The lower end of a vertical ball screw runs in this part, which also ties two legs of a carriage together. Take the screw's axis as datum, with the front at negative y. The legs' lower ends cover x 81 to 106 on each side, y -14 to 4, with M8 threads at x ±94, y -5. A moving slide passes in front at y -16; a groove in it, 60 mm wide, reaches to y -28. The screw carries a 6003 bearing, 35 x 10 mm, and must be free to lengthen. A bump stop stands on top at x 45, y -1, held by an M6 screw from below, and pushes down with up to 2,250 N. Dust is about; sixty are needed a year.

The 35 mm bearing would leave no wall in front if the plate stopped short of the slide. So the front edge lies at y -14, and a tongue reaches into the slide's groove to y -25. That leaves 7.5 mm of metal ahead of the bore and 3 mm of air to the groove's floor.

The bore goes right through at H7, without a shoulder, so the bearing can slide as the screw warms up.

The bump stop sets the thickness. With 2,250 N at x 45 and screws at ±94, the moment at the bore is 55 N m. Only 21 mm of width is left there, and at 12 mm thick that gives 109 MPa, less than half of what 6061-T6 yields at. I mill it from plate, with 10.5 mm radii at the root of the tongue.

The part in CadQuery (millimetres):

```python
"""Lower bearing plate. Ties the legs' lower ends, and stays clear of the slide. The bearing floats in an H7 through bore.
The origin lies on the top face, 46 mm behind the screw's axis: y here is the brief's y less 46."""

import cadquery as cq

HG20 = dict(w=20, h=17.5, hole=6, sink=(9.5, 8.5), block=(44, 77.5, 30), steel=50.5, under=4.6, bolts=(32, 36), thread=(5, 6))
B6003 = (17, 22.8, 35, 10)
CLEAR = {3: 3.4, 4: 4.5, 5: 5.5, 6: 6.6, 8: 9, 10: 11}
INSIDE_R = 10.5  # of milled inside corners
CARRIAGE_T = 20
RISER = 40
HORN_T = 18
Z_RAIL_X = 96
SCREW_Y = -46
FOOT_PLATE_T, FOOT_PLATE_TONGUE, FOOT_PLATE_BACK = 12, (14, 28, -71), (60, -15)
FOOT_PLATE_SCREWS = [(x, HORN_T / 2 - CARRIAGE_T - RISER) for x in (-94, 94)]
Z_BUFFER = (45, -47)

RISER_Y = -CARRIAGE_T - RISER
HORN_X = Z_RAIL_X + HG20["w"] / 2

tip, root, front = FOOT_PLATE_TONGUE
lead = 0.5
half = [(tip, front), (root, RISER_Y), (HORN_X, RISER_Y), (HORN_X, RISER_Y + HORN_T), FOOT_PLATE_BACK]

result = (
    cq.Workplane("XY")
    .polyline(half + [(-x, y) for x, y in reversed(half)])
    .close()
    .extrude(-FOOT_PLATE_T)
    .edges("|Z")
    .filter(lambda e: abs(abs(e.Center().x) - root) < 1)
    .fillet(INSIDE_R)
    .faces(">Z")
    .workplane(origin=(0, 0, 0))
    # A bore with a lead-in.
    .pushPoints([(0, SCREW_Y)])
    .cskHole(B6003[2], B6003[2] + 2 * lead, 90)
    .pushPoints(FOOT_PLATE_SCREWS)
    .hole(CLEAR[8])
    .pushPoints([Z_BUFFER])
    .hole(CLEAR[6])
)
```
